Design the centre of a card-feeding wheel. A bought rubber tyre, 61 mm outside and 20 wide, goes on it. The tyre is made for a 38 mm rim and has a groove inside, 1 mm deep, 3 wide at the bottom and 6 at the mouth, which keeps it in place.

Datum: the tyre's middle, on the axis. The axle is 4.95 mm in diameter, with a flat 2 mm from its axis between z -17.2 and -11.2. The wheel turns in a window 24 mm wide; only on the minus side does a notch, 19 mm across, give room as far as z -19.5, and a hex key can enter there. The joint must come apart for new rubber.

Torque is 0.08 N m at most. The tread has to run true within 0.1 mm, since a card gate depends on it. The club builds two machines a year.

True running rules the process. The hub is printed solid in PETG, then its bore is reamed to 5 mm in a jig that centres on the rim, so bore and rim share an axis. That alone doesn't make the tread true: the set screw pushes the hub 0.025 mm to one side, which is 0.05 mm of run-out, and the bought tyre's uneven thickness adds to it. So each new tyre is ground true on the hub, with the hub clamped on its axle, until a dial gauge on the tread shows 0.1 mm at most. The bore is 28 mm long, which limits how far 0.05 mm of play can tilt the wheel.

The rim is 38 mm across and 20 wide, with a 1 mm bead that fills the tyre's groove. Twelve spokes, 1.4 mm thick, join it to the middle and support it evenly all round.

The window leaves no room for a clamp beside the tyre except in the notch. A collar, 16 mm across and 8 long, goes there. An M3 set screw in it presses on the axle's flat, 14.2 mm from the middle. Its thread is a steel nut in a slot open to the collar's end, because a thread in plastic would not last through repeated changes. A thin M3 nut may be 1.8 mm thick and could jam in a slot of that width, so the slot is 2.1 mm wide. It begins 3.4 mm from the axis, which leaves the wall to the bore at 0.9 mm.

The part in CadQuery (millimetres):

```python
"""Wheel hub."""

import cadquery as cq

CLEARANCE = {3: 3.4, 4: 4.5}
PUSH, SLIDE = 0.2, 0.3  # play of printed fits
NUT_AF, NUT_T = 5.5, 1.8  # thin nut ISO 4035 M3, at its thickest
WHEEL_BORE, BOSS_D = 5, 10  # the bore is reamed
COLLAR_D, COLLAR_L = 16, 8  # on the minus side
SET_SCREW_IN = 3.8
NUT_R = 5.5
TYRE_W = 20
RIM_D, RIM_T, NAVE_D, SPOKES, SPOKE_T = 38, 2.6, 23, 12, 1.4
RIM_BEAD = 1
COLLAR_END = TYRE_W / 2 + COLLAR_L


def set_screw_seat(end, inward):
    """Hole for a set screw along +y, and a slot for its nut from the face at z = end; inward is +1 or -1 along z."""
    at = end + inward * SET_SCREW_IN
    slot = (
        cq.Workplane("XY", origin=(0, NUT_R - (NUT_T + SLIDE) / 2, end))
        .rect(NUT_AF + PUSH, NUT_T + SLIDE)
        .extrude(inward * (SET_SCREW_IN + 0.6 * NUT_AF))
    )
    screw = cq.Workplane("XZ", origin=(0, 0, at)).circle(CLEARANCE[3] / 2).extrude(-COLLAR_D)
    return slot.union(screw)


def rim_profile(d):
    """The face on which the tyre sits, with the bead that keeps it on."""
    r, half = d / 2, TYRE_W / 2
    return [(r, -half), (r, -3), (r + RIM_BEAD, -1.5), (r + RIM_BEAD, 1.5), (r, 3), (r, half)]


half, inner = TYRE_W / 2, RIM_D / 2 - RIM_T
rim = (
    cq.Workplane("XZ")
    .polyline([(inner, -half), *rim_profile(RIM_D), (inner, half)])
    .close()
    .revolve(360, (0, 0, 0), (0, 1, 0))
)

base = cq.Workplane("XY", origin=(0, 0, -half))
nave = base.circle(NAVE_D / 2).circle(NAVE_D / 2 - SPOKE_T).extrude(TYRE_W - 1)

# the spokes run from the middle of the nave's wall into the rim
spoke_in, spoke_out = (NAVE_D - SPOKE_T) / 2, RIM_D / 2 - 1
spokes = (
    base.polarArray((spoke_in + spoke_out) / 2, 0, 360, SPOKES)
    .rect(spoke_out - spoke_in, SPOKE_T)
    .extrude(TYRE_W - 1)
)

hub = (
    rim.union(spokes)
    .union(nave)
    .union(base.circle(NAVE_D / 2 - 0.5).extrude(TYRE_W - 5))
    .union(base.circle(BOSS_D / 2).extrude(TYRE_W))
    .union(base.circle(COLLAR_D / 2).extrude(-COLLAR_L))
)
hub = hub.faces(">Z").workplane(origin=(0, 0, half)).cskHole(WHEEL_BORE, WHEEL_BORE + 0.6, 90)
hub = hub.faces("<Z").workplane(origin=(0, 0, -COLLAR_END)).cskHole(WHEEL_BORE, WHEEL_BORE + 0.6, 90)
hub = hub.cut(set_screw_seat(-COLLAR_END, 1))

result = hub
```
